Doors, cases and stones hit the leading edge of our small drone first. Design the strip that closes and protects it on the right wing, and that also carries the airspeed probe.

Datum, in mm: x outboard from the centreline, y aft from the spinner's tip, z up from the chord plane. The edge runs at y = 51 + 0.32x, from the cowl at x 43 to x 365. Behind it the 1 mm skins, and the tip panel's rebate outboard of about x 300, stop 6 mm back below z 3 and 16 mm back above. The outside must be flush, and the skins' edges need support. Inside the wing, ribs and bays keep 11.1 mm back below and 23.1 mm above.

The probe is 3 mm thick and 46 long, parallel to y at x 288, z 1.5, with its tip at y 116. Static holes 7 mm behind the tip need clean air. Its hoses leave from y 158 aft. Yearly need: 100.

The strip has to follow a swept, tapering nose and hold a tube in line with the flight path. Sintered PA12 gives both in one tough piece, without a mould.

Its shell is about 5 mm thick at the nose and 2.3 mm behind it. Along the inboard part, tongues 1.2 mm thick run on under the skins, 5 mm below and 7 mm above, so the thin edges are backed and have a face to bond to. Outboard of x 283 the tongues end and the strip is solid, lying in the tip panel's rebate from about x 296. Just inboard of the panel, 9 mm of the upper skin's edge and 12 mm of the lower's have no backing and only butt on the strip. That misses the need for support: the 1.2 mm tongues must run on under the skins to x 290 above and x 294 below, just short of the panel, which leaves under 3 mm of each edge bare. The strip itself must stay solid from x 283, to hold the probe. Its outer corners are rounded, 3 mm below and 7 mm above.

The nose alone would hold the probe over only 6 mm. A conical boss, 6.4 mm wide at its root and 5 mm at its tip, stands 9 mm ahead of the edge and brings the 3.1 mm bore to 15 mm of support. It ends 18 mm behind the probe's tip, which leaves the static holes 11 mm ahead of it. The wing's own edge is 20 mm behind the holes and still slows the air there. Taking the section as an ellipse 270 mm long and 29 mm thick, the speed reads roughly a tenth low, so the probe must be calibrated in flight.

The model, in CadQuery:

```python
"""Right guard. The right wing lies at negative x here: the brief's x 288 is -288."""

import cadquery as cq

SPAN = 810
FIN_T = 2
HALF = SPAN / 2 - FIN_T
APEX, SWEEP = 51, 0.32                          # leading edge: y on the centreline, and its run aft for each mm of span
HINGE_Y, HINGE_TOP, HINGE_LOW = 376, 2, -7.3
HINGE_Z, HINGE_R = (HINGE_TOP + HINGE_LOW) / 2, (HINGE_TOP - HINGE_LOW) / 2
TRAIL_Y, TRAIL_Z, TRAIL_T = 413, 0.3, 1.2
CROWN = (58, 32)                                # fullness of the upper surface at root and tip
BELLY = (46, 24)                                # fullness of the lower surface at root and tip
SKIN = 1.0
GLUE = 0.08
WALL = 1.2
INSIDE, LEDGE = SKIN + GLUE, 2.3                # depths under the surface of what is bonded in, and of its inner face
GUARD_X, GUARD_LOW, GUARD_TOP, GUARD_STEP, GUARD_ROUND = (43, 365), 6, 16, 3, (3, 7)
TONGUE_END, TONGUE_LOW, TONGUE_TOP = 284, 11, 23
PITOT_X, PITOT_Z, PITOT_Y, PITOT_D, PITOT_L = -288, 1.5, 116, 3, 46


def lead(x):
    return APEX + SWEEP * abs(x)


def contour(x, u, side, inset=0):
    """A point of the reflexed section, upper (side 1) or lower (-1); u squared is its share of the way from nose to hinge."""
    root, tip = CROWN if side > 0 else BELLY
    depth, nose = root + (tip - root) * abs(x) / HALF, lead(x)

    def point(u):
        s = u * u
        camber = 1 + 0.8 * s - 1.3 * s * s if side > 0 else 1 - 0.75 * s
        half = side * (depth * u * (1 - s) * camber + HINGE_R * s)
        return cq.Vector(x, nose + (HINGE_Y - nose) * s, HINGE_Z * s + half)

    way = (point(u + 1e-4) - point(u - 1e-4)).normalized()
    return point(u) + cq.Vector(0, way.z, -way.y) * (side * inset)


def curve(x, side, inset, start):
    steps = [start + (1 - start) * k / 14 for k in range(15)]
    return cq.Edge.makeSpline([contour(x, u, side, inset) for u in steps], parameters=steps)


def closed(first, second, *corners):
    """Two curves from nose to tail, joined at the nose and, by way of the corners, at the tail."""
    tail = [first.endPoint(), *corners, second.endPoint()]
    a, b = second.startPoint(), first.startPoint()
    nose = [cq.Edge.makeLine(a, b)] if (b - a).Length > 1e-6 else []
    joins = [cq.Edge.makeLine(p, q) for p, q in zip(tail, tail[1:])]
    return cq.Wire.assembleEdges([first, *joins, second, *nose])


def section(x, inset):
    trail = [] if inset else [cq.Vector(x, TRAIL_Y, TRAIL_Z + side * TRAIL_T / 2) for side in (1, -1)]
    return closed(*(curve(x, side, inset, 0.12 if inset else 0) for side in (1, -1)), *trail)


STATIONS = (-GUARD_X[1] - 1, 0, GUARD_X[1] + 1)


def wing(inset):
    return cq.Workplane(obj=cq.Solid.makeLoft([section(x, inset) for x in STATIONS], True))


def nose_zone(x0, x1, low, top, step=GUARD_STEP, radii=(0, 0)):
    """The strip along the leading edge: low wide underneath, top wide above, with its outer end rounded."""
    def strip(back, z0, radius):
        outline = [(-x, lead(x) + dy) for x, dy in ((x0, -15), (x1, -15), (x1, back), (x0, back))]
        body = cq.Workplane("XY", origin=(0, 0, z0)).polyline(outline).close().extrude(30 - z0)
        return body.edges("|Z").edges(">Y").fillet(radius) if radius else body
    return strip(low, -30, radii[0]).union(strip(top, step, radii[1]))


root = GUARD_X[0] + GLUE
tongue = wing(INSIDE).intersect(nose_zone(root, TONGUE_END, TONGUE_LOW, TONGUE_TOP))
hollow_end = TONGUE_END - WALL
hollow = wing(LEDGE).intersect(
    cq.Workplane("XY").box(hollow_end, 300, 80, centered=(False, False, True)).translate((-hollow_end, 0, 0))
)
plain = (
    wing(0)
    .intersect(nose_zone(root, GUARD_X[1], GUARD_LOW, GUARD_TOP, radii=GUARD_ROUND))
    .union(tongue)
    .cut(hollow)
)

boss = cq.Solid.makeCone(
    3.2, 2.5, 13, pnt=cq.Vector(PITOT_X, lead(PITOT_X) + 4, PITOT_Z), dir=cq.Vector(0, -1, 0)
)
bore = (
    cq.Workplane("XZ", origin=(PITOT_X, PITOT_Y, PITOT_Z))
    .circle((PITOT_D + 0.1) / 2)
    .extrude(-(PITOT_L + 10))
)

result = plain.union(cq.Workplane(obj=boss)).cut(bore)
```
